A stepper motor with an integral lead screw moves the sample tray of a laboratory robot. Design the piece that holds it on the 6 mm aluminium chassis. One is needed per robot, 200 a year.

- Datum: chassis top, under the screw's axis. The axis lies 22 mm up and must return to its place after service.
- Motor behind the mount: 42.3 mm square, 22 mm pilot, four M3 threads 4.5 mm deep on a 31 mm square. The 9.5 mm screw runs forward through the mount.
- A forked plate passes on both sides, 9.5 to 14.5 mm up, with 64 mm between its arms. Nothing may touch it, and all fixings must be reachable from above or the front.
- A removable deck lid rests 44 mm up and needs a fixing point there.
- An 8 mm rubber end stop must find a flat place on the front, 16 mm beside the axis.
- Thrust: 30 N, 60 N at peak.

Everything has to fit between fork arms 64 mm apart, so the mount is an upright 8 mm plate, 41 mm wide, on feet that spread to 61 mm. The feet are 10 mm high. Their M3 screws go in from above, and the heads still clear the arms by 2.7 mm.

At peak the screws hold 60 × 22 / 4 = 330 N between them, which two M3 carry easily. Two 3 mm dowel holes in the underside bring the axis back to its place after service.

The plate is milled from aluminium, with the 22.1 mm pilot bored through so that the screw passes. The motor's screws are sunk 4 mm from the front. That leaves 4 mm under their heads and gives an M3 × 8 screw 4 mm in the motor, short of the thread's end.

Beside the pilot a flat 9.4 mm wide remains for the rubber stop. The top ends at 44 mm with an M3 thread for the lid.

The part in build123d (millimetres):

```python
"""Y motor mount."""

from build123d import *

UP = (0, 0, 1)
DOWN = (0, 0, -1)
FRONT = (0, -1, 0)
BACK = (0, 1, 0)
HANG = (Align.CENTER, Align.CENTER, Align.MAX)
CUT, SIDES = Mode.SUBTRACT, (-1, 1)
PITCH = {2: 0.4, 2.5: 0.45, 3: 0.5, 4: 0.7, 5: 0.8, 6: 1}
CLEAR = {2: 2.4, 2.5: 2.9, 3: 3.4, 4: 4.5, 5: 5.5, 6: 6.6}
NEMA17_HOLES = 31
MOTOR_PILOT = 22
LEAD_IN = 0.4
DECK_Z = 47
SHELL_T = 3
Y_SCREW_Z = 22
Y_MOUNT_T = 8
Y_POST_HALF, Y_FOOT_HALF, Y_FOOT_H, Y_FOOT_SCREWS, Y_FOOT_DOWELS = 20.5, 30.5, 10, 26.5, 21  # half widths of plate and feet, the feet's height, and how far screws and dowels lie from the axis


def facing(out, points, datum=Location()):
    """A place at each point, with its z along out."""
    return [datum * Location(Plane(p, z_dir=out)) for p in points]


def square(pitch_u, pitch_v, u=0, v=0):
    return [(u + s * pitch_u / 2, v + t * pitch_v / 2) for s in SIDES for t in SIDES]


def holes(out, points, d, depth):
    """Holes from points on the face that looks along out."""
    with Locations(*facing(out, points)):
        Cylinder(d / 2, depth, align=HANG, mode=CUT)


def tapped(out, points, m, depth):
    """Blind threads; the tap drill goes three pitches deeper."""
    holes(out, points, m, depth)
    holes(out, points, round(m - PITCH[m], 2), depth + 3 * PITCH[m])


def seats(out, points, d, depth):
    """Bores with a lead-in."""
    holes(out, points, d, depth)
    with Locations(*facing(out, points)):
        Cone(d / 2, d / 2 + LEAD_IN, LEAD_IN, align=HANG, mode=CUT)


def counterbored(out, points, m, depth, head, sink):
    holes(out, points, CLEAR[m], depth)
    holes(out, points, head, sink)


def outline(plane, corners):
    """A polygon on a plane; a third number rounds its corner."""
    with BuildSketch(plane) as sketch:
        area = sum(a[0] * b[1] - a[1] * b[0] for a, b in zip(corners, [*corners[1:], corners[0]]))
        Polygon(*[c[:2] for c in (corners if area > 0 else corners[::-1])], align=None)
        for u, v, radius in (c for c in corners if len(c) == 3):
            fillet(sketch.vertices().sort_by_distance((u, v, 0))[0], radius)
    return sketch.sketch


def y_post(t, way):
    """Dowelled feet that are screwed down from above, and a top that takes the lid's screw."""
    top, y = DECK_Z - SHELL_T, way[1] * t / 2
    right = [(Y_FOOT_HALF, 0), (Y_FOOT_HALF, Y_FOOT_H), (Y_POST_HALF, Y_FOOT_H, 3), (Y_POST_HALF, top, 3)]
    extrude(outline(Plane.XZ, right + [(-x, *rest) for x, *rest in right[::-1]]), t, dir=way)
    holes(UP, [(s * Y_FOOT_SCREWS, y, Y_FOOT_H) for s in SIDES], CLEAR[3], Y_FOOT_H)
    seats(DOWN, [(s * Y_FOOT_DOWELS, y, 0) for s in SIDES], 3.02, 5.5)
    tapped(UP, [(0, y, top)], 3, 6.5)


with BuildPart() as mount:
    y_post(Y_MOUNT_T, BACK)
    seats(BACK, [(0, Y_MOUNT_T, Y_SCREW_Z)], MOTOR_PILOT + 0.1, Y_MOUNT_T)  # NEMA 17 pilot
    counterbored(FRONT, [(x, 0, z) for x, z in square(NEMA17_HOLES, NEMA17_HOLES, 0, Y_SCREW_Z)], 3, Y_MOUNT_T, 6, 4)

result = mount.part
```
